A door striker, an 8 mm round bar, runs into a latch and must stop quietly, then sit without rattling. This part does both. Heights are from the bar's centre when the door is shut; the bar arrives from above.

- The pocket is in a plastic body: 12 mm wide above a floor at -5 mm. Below the floor a recess goes on to -12 mm, 6.6 mm wide at its neck and 8 mm at its bottom.
- The pocket is 9.5 mm deep along the bar and narrows by 0.6° a side toward its far end. There a wall closes the recess up to about -7 mm; above that the end is open, to let the bar in. The near end is then shut by a steel plate.
- The bar can travel 2.5 mm past its shut position.
- No separate fastener.
- 100,000 closings, -40 to +80 °C, wet.
- Yearly need: 200,000.

The part has to give, grip and stay put, so it is one piece of EPDM, compression moulded. Its section is the same along its whole length, so it leaves the mould easily.

The upper part is a cup 11.4 mm wide with a 7.6 mm gap, which squeezes the 8 mm bar by 0.2 mm a side and stops the rattle. Toward the top the gap opens to 9.6 mm to lead the bar in. The cup's floor stands 0.3 mm into the shut bar's path.

Below it a stem widens from 6.2 to 7.6 mm and locks into the recess. It also puts 8.1 mm of rubber under the bar's middle, so that 2.5 mm of overtravel squeezes it by about a third.

The recess's two upper edges can't stay sharp. With the door shut they lie 2 mm from the bar; at full overtravel 0.1 mm is left at the plate and nothing at the far end, so the bar cuts the rubber and lands on plastic. The body is still drawn with sharp edges, so its designer is asked for a 1.5 mm chamfer on both before the bumper is made. That leaves 1 mm for the rubber, and a neck of 6.9 mm that still holds the stem's 7.6 mm foot. The bumper is not drawn out into the chamfers: they are room for it to bulge.

The piece is 10.5 mm long in a 9.5 mm pocket, so the plate clamps its stem against the end wall. Gaps of 0.1 to 0.3 mm at the sides give the rubber some room to bulge, but little to spare: clamping shortens by 1 mm the lowest 4.8 mm of the stem, which meet the wall, and so pushes 4.8 × 7.1 × 1 = 34 mm³ aside. The gaps round the stem hold about 27 mm³, and the two chamfers 2 × 1.5 × 1.5 / 2 × 9.5 = 21 mm³. So clamping fills the gaps and part of the chamfers, and most of what the bar displaces goes upward and out at the open end.

The part in CadQuery (millimetres):

```python
"""Bumper. The shut bar's centre is at x = 40, y = 37; y points up, and z runs along the bar, from the plate inward."""

import cadquery as cq

SLOT_X = 40
BUMPER_HALF, BUMPER_L = [(3.8, 25.2, 0.5), (3.1, 32.2), (5.7, 32.2, 0.4), (5.7, 41.5, 0.3), (4.8, 41.5, 0.3), (3.8, 37.5, 4), (3.8, 33.3, 3.4)], 10.5  # a wedge that grips the striker; the back plate squeezes it by a tenth


def prism(corners, length):
    """A prism on an outline through (x, y) or (x, y, corner radius)."""
    body = cq.Workplane("XY").polyline([c[:2] for c in corners]).close().extrude(length)
    for x, y, radius in [c for c in corners if len(c) > 2]:
        corner = cq.selectors.NearestToPointSelector((x, y, length / 2))
        body = body.edges("|Z").edges(corner).fillet(radius)
    return body


bumper = prism([(SLOT_X + side * x, *rest) for side in (1, -1) for x, *rest in BUMPER_HALF[::side]], BUMPER_L)

result = bumper
```
